A blind walker's hand rests on this handle of a guide robot, on a bar that must lie 85 mm ahead of two 15 mm tubes, 220 mm apart, so that the hand's weight falls between the wheels. With the handle down it rests on two flat collars, 26 mm across; the tubes stand 30 mm out of them, with a 3.2 mm sideways cross hole 19 mm up. It carries a 16 mm stop button, whose head is 24 mm across and 15 mm high, with a 19 mm ring nut, 3 mm thick and slotted in its lower face, a 12 mm hold button, a 10 x 3 vibration motor and an 11 x 13.5 wire connector, fed by a 4 mm cord from below on the left whose plug needs a 15 x 7 opening. A separate lid shuts the bar from below, held by two 2.9 mm tapping screws 84 mm apart. Loads are 20 N down, a 17 N pull and 45 N when the robot is carried; 50 a year, used indoors.

The handle is a hollow housing as much as a bar, so it is a PA12 powder print: a flat U of 30 x 30 mm section, edges R11 for the hand, walls 2.5 mm. Carrying the robot bends each arm with 45 × 85 / 2 = 1.9 N m, about 1 MPa.

The arms end solid round the tubes, with 15.3 mm bores, 30 deep, and an M3 cross bolt each. Short 21 mm legs stand on the collars and keep the arms 4 mm above them.

The bar is open underneath for 182 mm, so the buttons' nuts and the wiring go in from below. Button seats are 5 mm thick. The inside is 25 mm wide, but its rounded roof narrows it to 20 mm at the seats. That leaves 0.5 mm round the top of the ring nut and about 2.5 mm round its slotted face: room for a tube key that enters the slots, but not for one that reaches over the nut.

The stop button sits at one end, with a curved guard 15 mm high on the hand's side against accidental presses. A 15 x 7 slot under the left arm passes the cord's plug, and a boss beside it takes a cord clip.

The part in FreeCAD (millimetres):

```python
"""Grip. Carries the buttons and all their wires, and is open underneath; the tubes stand in the solid ends of its arms.

The origin lies midway between the tubes, on the arms' underside, 4 mm above the collars; the bar lies toward -Y, and +X is the robot's left.
"""

import math
import FreeCAD as App
import Part
from FreeCAD import Vector

SIDES = (1, -1)
X, Z = Vector(1, 0, 0), Vector(0, 0, 1)
M3_CLEAR = 3.4
TAPPING_PILOT = 2.3
M3_FLATS = 5.5
LEAD_IN = 0.5
SLIP = 0.3
LEAD_SLOT = (15, 7)
POLE_X = 110
POLE_Z = 130
POLE_L = 440
TUBE_D = 15
TUBE_L = 390
TRAVEL = 300
SLEEVE_L = 45
CLAMP_H = 15
SLIDE_PLAY = 0.3
POLE_TOP = POLE_Z + POLE_L
TUBE_Z = POLE_TOP - SLEEVE_L
GRIP_REACH, GRIP_BEND, GRIP_W, GRIP_H, GRIP_R, GRIP_WALL, LEG_D, LEG_L = 85, 18, 30, 30, 11, 2.5, 21, 4
GRIP_Z = POLE_TOP + CLAMP_H + TRAVEL + LEG_L
LID_L, GRIP_SPLIT, LID_SCREW_X, GRIP_BOLT_Z, GRIP_BOLT_SEAT = 182, 9, 42, 15, 10
STOP_X, HOLD_X, BUTTON_SEAT, GUARD_R, GUARD_H, BUZZER_X, CONNECTOR, CONNECTOR_X = -78, 0, 5, 13, 15, 24, (11, 13.5, 4.5), 66
CORD_D = 4
P_CLIP_T = 1
P_CLIP_OFFSET = 8
CORD_BOSS_D = 9
CORD_PILOT = 8
GRIP_CLIP_DROP = 8
GRIP_CORD_Y = -48

GRIP_CLIP = Vector(POLE_X - CORD_D / 2 - P_CLIP_T, GRIP_CORD_Y - P_CLIP_OFFSET, -GRIP_CLIP_DROP)
LID_SCREWS = [(side * LID_SCREW_X, -GRIP_REACH) for side in SIDES]
CEILING = GRIP_H - BUTTON_SEAT


def grip_body(inset, arm_end=0):
    """A U seen from above, whose arms end round about y = arm_end; the origin lies between the tubes."""
    half = GRIP_W / 2 - inset
    outer, inner = POLE_X + half, POLE_X - half
    front, back = -GRIP_REACH - half, half - GRIP_REACH
    bend_x, bend_y = POLE_X - GRIP_BEND, GRIP_BEND - GRIP_REACH
    left, right = Vector(bend_x, bend_y, inset), Vector(-bend_x, bend_y, inset)
    wire = Part.Wire([
        Part.makeLine(Vector(-bend_x, front, inset), Vector(bend_x, front, inset)),
        Part.makeCircle(GRIP_BEND + half, left, Z, 270, 360),
        Part.makeLine(Vector(outer, bend_y, inset), Vector(outer, arm_end, inset)),
        Part.makeCircle(half, Vector(POLE_X, arm_end, inset), Z, 0, 180),
        Part.makeLine(Vector(inner, arm_end, inset), Vector(inner, bend_y, inset)),
        Part.makeCircle(GRIP_BEND - half, left, Z, 270, 360),
        Part.makeLine(Vector(bend_x, back, inset), Vector(-bend_x, back, inset)),
        Part.makeCircle(GRIP_BEND - half, right, Z, 180, 270),
        Part.makeLine(Vector(-inner, bend_y, inset), Vector(-inner, arm_end, inset)),
        Part.makeCircle(half, Vector(-POLE_X, arm_end, inset), Z, 0, 180),
        Part.makeLine(Vector(-outer, arm_end, inset), Vector(-outer, bend_y, inset)),
        Part.makeCircle(GRIP_BEND + half, right, Z, 180, 270),
    ])
    body = Part.Face(wire).extrude(Vector(0, 0, GRIP_H - 2 * inset))
    return body.makeFillet(GRIP_R - inset, [e for e in body.Edges if e.BoundBox.ZLength < 0.01])


def lid_blank():
    """The underside of the grip's bar with its lip."""
    corner = Vector(-LID_L / 2, -GRIP_REACH - GRIP_W, 0)
    rim = grip_body(GRIP_WALL / 2).common(
        Part.makeBox(LID_L, 2 * GRIP_W, 3, corner + Vector(0, 0, GRIP_SPLIT - 1)))
    blank = grip_body(0).common(
        Part.makeBox(LID_L, 2 * GRIP_W, GRIP_H, corner + Vector(0, 0, GRIP_SPLIT - GRIP_H)))
    return blank.fuse(rim).removeSplitter()


skin, room, opening = grip_body(0), grip_body(GRIP_WALL, -LEG_D - GRIP_WALL), lid_blank()

bore_r = (TUBE_D + SLIDE_PLAY) / 2
bore_depth = TUBE_Z + TUBE_L - GRIP_Z + LEG_L
tube_bore = Part.makeCone(bore_r + LEAD_IN, bore_r, LEAD_IN).fuse(
    Part.makeCylinder(bore_r, bore_depth - LEAD_IN, Vector(0, 0, LEAD_IN)))

guard = Part.makeCylinder(GUARD_R + 2, GUARD_H + GRIP_R, Vector(0, 0, -GRIP_R), Z, 120).cut(
    Part.makeCylinder(GUARD_R, GUARD_H + GRIP_R, Vector(0, 0, -GRIP_R)))
guard = guard.makeFillet(0.8, [e for e in guard.Edges
                               if isinstance(e.Curve, Part.Circle) and e.CenterOfMass.z > GUARD_H - 0.01])
guard = guard.rotated(Vector(0, 0, 0), Z, -60)  # keeps the hand off the stop button's side
guard = guard.translated(Vector(STOP_X, -GRIP_REACH, GRIP_H))

legs = [Part.makeCylinder(LEG_D / 2, LEG_L + GRIP_R, Vector(side * POLE_X, 0, -LEG_L)) for side in SIDES]

boss_l = CORD_PILOT + 1
cord_boss = Part.makeCylinder(CORD_BOSS_D / 2, boss_l, GRIP_CLIP - X * boss_l, X).fuse(
    Part.makeBox(boss_l, CORD_BOSS_D, GRIP_CLIP_DROP + GRIP_R / 2,
                 GRIP_CLIP - Vector(boss_l, CORD_BOSS_D / 2, 0)))

grip = skin.multiFuse(legs + [guard, cord_boss]).removeSplitter()
grip = grip.cut(Part.makeCylinder(TAPPING_PILOT / 2, CORD_PILOT, GRIP_CLIP - X * CORD_PILOT, X))
grip = grip.cut(room)
grip = grip.cut(opening)

# passes the cord's plug
slot_x, slot_y = POLE_X + 0.5, GRIP_CORD_Y + 3
slot_r = LEAD_SLOT[1] / 2
slot_low, slot_high = slot_y - LEAD_SLOT[0] / 2 + slot_r, slot_y + LEAD_SLOT[0] / 2 - slot_r
slot = Part.Wire([
    Part.makeCircle(slot_r, Vector(slot_x, slot_high, 0), Z, 0, 180),
    Part.makeLine(Vector(slot_x - slot_r, slot_high, 0), Vector(slot_x - slot_r, slot_low, 0)),
    Part.makeCircle(slot_r, Vector(slot_x, slot_low, 0), Z, 180, 360),
    Part.makeLine(Vector(slot_x + slot_r, slot_low, 0), Vector(slot_x + slot_r, slot_high, 0)),
])
grip = grip.cut(Part.Face(slot).extrude(Vector(0, 0, 2 * GRIP_WALL)))

for x, y in LID_SCREWS:
    place = Vector(x, y, GRIP_SPLIT)
    grip = grip.fuse(Part.makeCylinder(3.5, GRIP_H - GRIP_SPLIT - 1, place)).removeSplitter()
    grip = grip.cut(Part.makeCylinder(TAPPING_PILOT / 2, 9, place))

place = Vector(BUZZER_X, -GRIP_REACH, CEILING)
grip = grip.fuse(Part.makeCylinder(6.5, GRIP_WALL + 0.5, place)).removeSplitter()
grip = grip.cut(Part.makeCylinder(5 + SLIP / 2, 0.6, place))

place = Vector(CONNECTOR_X - CONNECTOR[0] / 2, -GRIP_REACH - CONNECTOR[1] / 2, CEILING)
grip = grip.fuse(Part.makeBox(CONNECTOR[0], CONNECTOR[1], GRIP_WALL + 0.5, place)).removeSplitter()

for x, thread in ((STOP_X, 16), (HOLD_X, 12)):  # seats for 16 and 12 mm panel buttons
    place = Vector(x, -GRIP_REACH, CEILING)
    grip = grip.fuse(Part.makeCylinder(thread / 2 + 2.5, BUTTON_SEAT, place)).removeSplitter()
    grip = grip.cut(Part.makeCylinder((thread + SLIP) / 2, BUTTON_SEAT, place))

for side in SIDES:
    grip = grip.cut(tube_bore.translated(Vector(side * POLE_X, 0, -LEG_L)))
    outward = X * side
    seat = Vector(side * (POLE_X + GRIP_BOLT_SEAT), 0, GRIP_BOLT_Z)
    grip = grip.cut(Part.makeCylinder(3.2, GRIP_R, seat, outward))
    grip = grip.cut(Part.makeCylinder(M3_CLEAR / 2, GRIP_W, seat, outward * -1))
    # pocket for an M3 locknut
    nut_r = (M3_FLATS + SLIP) / 2 / math.cos(math.radians(30))
    nut = Part.makePolygon([Vector(side * (POLE_X - GRIP_BOLT_SEAT),
                                   nut_r * math.cos(math.radians(60 * (i % 6))),
                                   GRIP_BOLT_Z + nut_r * math.sin(math.radians(60 * (i % 6)))) for i in range(7)])
    grip = grip.cut(Part.Face(nut).extrude(outward * -GRIP_R))

result = grip.removeSplitter()
Part.show(result)
```
